Our firefighting drone stands on two tubular skids whose ends turn up. I need something to close and cushion those ends: they get knocked against kerbs, van sills and shins, and crews should spot them in smoke. The tube is aluminium, 28.575 mm outside with a 1.4 mm wall, cut square and without holes near the end. It is straight for the last 80 mm and rises at 18°; the centre of its end is 52 mm above the ground. The part must stay on through knocks and vibration, keep water out of the tube, and come off by hand force when it is worn. It lives outdoors in sun, rain and foam. We need 240 a year.

A soft part that grips by itself needs no hole in the tube, so I make it of EPDM, which stands sun and water, and colour it red to be seen. The bore is 3 % under the tube, 27.7 mm, and reaches 48 mm along it. The stretched rubber holds and seals over that length and stays within the 80 mm that is straight.

The outside is 38 mm, which leaves a wall of 5 mm. The tube's end lands on a ring-shaped shoulder, with 10 mm of length beyond it; inside the ring is a recess 4 mm deep, so the tip is 6 mm thick. The tip's edge is well rounded, so that it slides off a kerb.

Compression moulding suits 240 a year: a simple cavity and a core for the bore. The outside narrows by 0.6 mm in radius toward the tip, so the cavity can leave that way.

The model, in build123d:

```python
"""Skid cap. The tube's end lies on XY; the rubber grips it."""

from build123d import *

SKID_D = 28.575
SKID_CAP = (38, 58, 48)             # diameter, length, depth on the tube


def outline(points, plane=Plane.XY):
    """A closed outline; a third number rounds that corner."""
    with BuildSketch(plane) as sketch:
        Polygon(*[p[:2] for p in points], align=None)
        for p in points:
            if len(p) > 2:
                fillet(sketch.vertices().sort_by_distance((p[0], p[1], 0))[0], p[2])
    return sketch.sketch


def spun(points):
    """A half section (radius, z) for a revolve about Z."""
    return outline(points, Plane.XZ)


(d, length, depth), bore = SKID_CAP, 0.97 * SKID_D / 2
with BuildPart() as cap:
    revolve(spun([(bore, -depth), (d / 2 - 1.5, -depth), (d / 2, -depth + 6, 6), (d / 2 - 0.6, length - depth, 13), (0, length - depth), (0, 4), (bore - 4, 4), (bore - 4, 0), (bore, 0)]), Axis.Z)

result = cap.part
```
